On the hub of a fishing reel's crank arm sit a nut and a small latch that holds the gear-change button in. They need a cover that also stops the button.

Datum: the arm's outer face and the crank axis; y points to the latch's tab.
- Nut: 13 mm across flats, 14.2 mm over corners, 4.5 mm high, at any angle.
- Latch plate: 4.9 to 6.4 mm up, 12 mm wide, heel at y = −8. Its 6 mm stem leaves at +y, and it slides 0.95 mm that way.
- Latch spring: 3 mm diameter, 3.5 mm long when fitted, pushing on the heel.
- Tab: underside at y = 14, and it must be free to come 0.3 mm closer.
- Button: 6.9 mm plunger, head 9.3 mm across underneath. The head must stop 8.1 mm up, under a 30 N thumb.
- Arm: two M2 threads at x = ±9.2.
- Salt spray; 3,000 a year.

This is a hollow cover with many small seats at fixed heights, so I mould it in black PA6-GF30. The outside narrows from 27 to 24.5 mm over 13 mm of height, which gives generous draft, and the side wall is about 2 mm.

The inside is cut to its neighbours. The ceiling at 6.6 mm leaves 0.2 mm over the latch plate. A slot 6.5 mm wide guides the stem, and a pocket ending at y = −11.5 backs the spring. Two pads beside the latch carry the screws and are hollowed to 14.7 mm, so the nut clears them wherever it comes tight.

Outside, a dish leads the thumb down to a floor at 8.1 mm, 1.5 mm thick, where the button's head lands on a ring of about 21 mm². At 30 N that is 1.4 MPa. The screw heads sit in pockets, on seats 6.5 mm up.

CAD program (CadQuery, mm):

```python
"""Shroud."""

from math import acos, atan2, cos, hypot, pi, sin
import cadquery as cq

ARM_Z = 51
ARM_T = 4
SHROUD_D = 27
SHROUD_FACE_D = 24.5
SHROUD_H = 13
SHROUD_TOP = 13.5
SHROUD_SCREW_X = 9.2
SHIFT_BUTTON_D = 10.5
CRANK_TIP_Z = 59.7
NUT_AF, NUT_D, NUT_T = 13, 14.2, 4.5
PLUNGER_D = 7
LATCH_T = 1.5
LATCH_STEM_W = 6
LATCH_HEEL = -8
LATCH_PLAY = 0.2
SHROUD_WALL, SHROUD_SEAT, SHROUD_FLOOR = 2, 6.5, 1.5
ARM_TOP_Z = ARM_Z + ARM_T
LATCH_Z = CRANK_TIP_Z + LATCH_PLAY
DISH_Z = LATCH_Z + LATCH_T + LATCH_PLAY + SHROUD_FLOOR
SPRING_FLOOR = SHROUD_WALL - SHROUD_D / 2
SHROUD_SCREWS = [(-SHROUD_SCREW_X, 0), (SHROUD_SCREW_X, 0)]
LATCH_SPRING = (0.3, 3, 5, 6.5, LATCH_HEEL - SPRING_FLOOR)


def shroud_outline(workplane, d, top):
    """Draws the outline of a belt round a large circle and two small ones above it."""
    r0, r1 = d / 2, 2
    y = SHROUD_TOP - 2 + (d - SHROUD_D) / 10
    a = atan2(y, top) - acos((r0 - r1) / hypot(top, y))
    mid = (a + pi / 2) / 2
    x0, y0 = r0 * cos(a), r0 * sin(a)
    x1, y1 = top + r1 * cos(a), y + r1 * sin(a)
    xm, ym = top + r1 * cos(mid), y + r1 * sin(mid)
    return (
        workplane.moveTo(x0, y0)
        .lineTo(x1, y1)
        .threePointArc((xm, ym), (top, y + r1))
        .lineTo(-top, y + r1)
        .threePointArc((-xm, ym), (-x1, y1))
        .lineTo(-x0, y0)
        .threePointArc((0, -r0), (x0, y0))
        .close()
    )


def shroud_room():
    """Room for nut, latch and spring. Two ribs guide the latch; they are hollowed for the nut, at whatever angle it comes tight."""
    floor, inside = LATCH_Z + LATCH_T + LATCH_PLAY - ARM_TOP_Z, -SPRING_FLOOR
    room = (
        cq.Workplane("XZ")
        .polyline([(0, 0), (inside, 0), (inside - 0.8, floor + 2), (inside - 2.5, floor + 2), (inside - 4.5, floor), (0, floor)])
        .close()
        .revolve(360, (0, 0, 0), (0, 1, 0))
    )
    ribs = (
        cq.Sketch()
        .rarray(2 * (NUT_AF + 0.2), 1, 2, 1)
        .rect(NUT_AF, 7)
        .reset()
        .vertices()
        .fillet(1.5)
    )
    return (
        room.cut(cq.Workplane("XY").placeSketch(ribs).extrude(floor + 4, taper=-0.7))
        .union(cq.Workplane("XY").circle(NUT_D / 2 + 0.25).extrude(NUT_T + 0.2, taper=0.7))
        .union(cq.Workplane("XY").center(0, SHROUD_TOP).rect(LATCH_STEM_W + 0.5, 12).extrude(floor, taper=1))
        .union(cq.Workplane("XY").center(0, SPRING_FLOOR + 2.5).rect(LATCH_SPRING[1] + 1, 5).extrude(floor + 1.2, taper=0.7))
        .union(cq.Workplane("XY").pushPoints(SHROUD_SCREWS).circle(1.15).extrude(SHROUD_SEAT))
    )


dish = DISH_Z - ARM_TOP_Z
dish_section = (
    cq.Sketch()
    .polygon([
        (0, 0),
        (PLUNGER_D / 2 + 0.15, 0),
        (PLUNGER_D / 2 + 0.35, dish),
        (SHIFT_BUTTON_D / 2, dish),
        (9, SHROUD_H - 3),
        (10, SHROUD_H),
        (0, SHROUD_H),
        (0, 0),
    ])
    .vertices(cq.selectors.NearestToPointSelector((9, SHROUD_H - 3, 0)))
    .fillet(3)
)

base = shroud_outline(cq.Workplane("XY"), SHROUD_D, 3.5)
part = (
    shroud_outline(base.workplane(offset=SHROUD_H), SHROUD_FACE_D, 3)
    .loft(ruled=True)
    .faces(">Z")
    .edges()
    .fillet(1.5)
)
part = part.cut(cq.Workplane("XZ").placeSketch(dish_section).revolve(360, (0, 0, 0), (0, 1, 0)))
part = part.cut(shroud_room())
part = part.cut(
    cq.Workplane("XY", origin=(0, 0, SHROUD_SEAT))
    .pushPoints(SHROUD_SCREWS)
    .circle(2.15)
    .extrude(SHROUD_H, taper=-0.7)
)

result = part
```
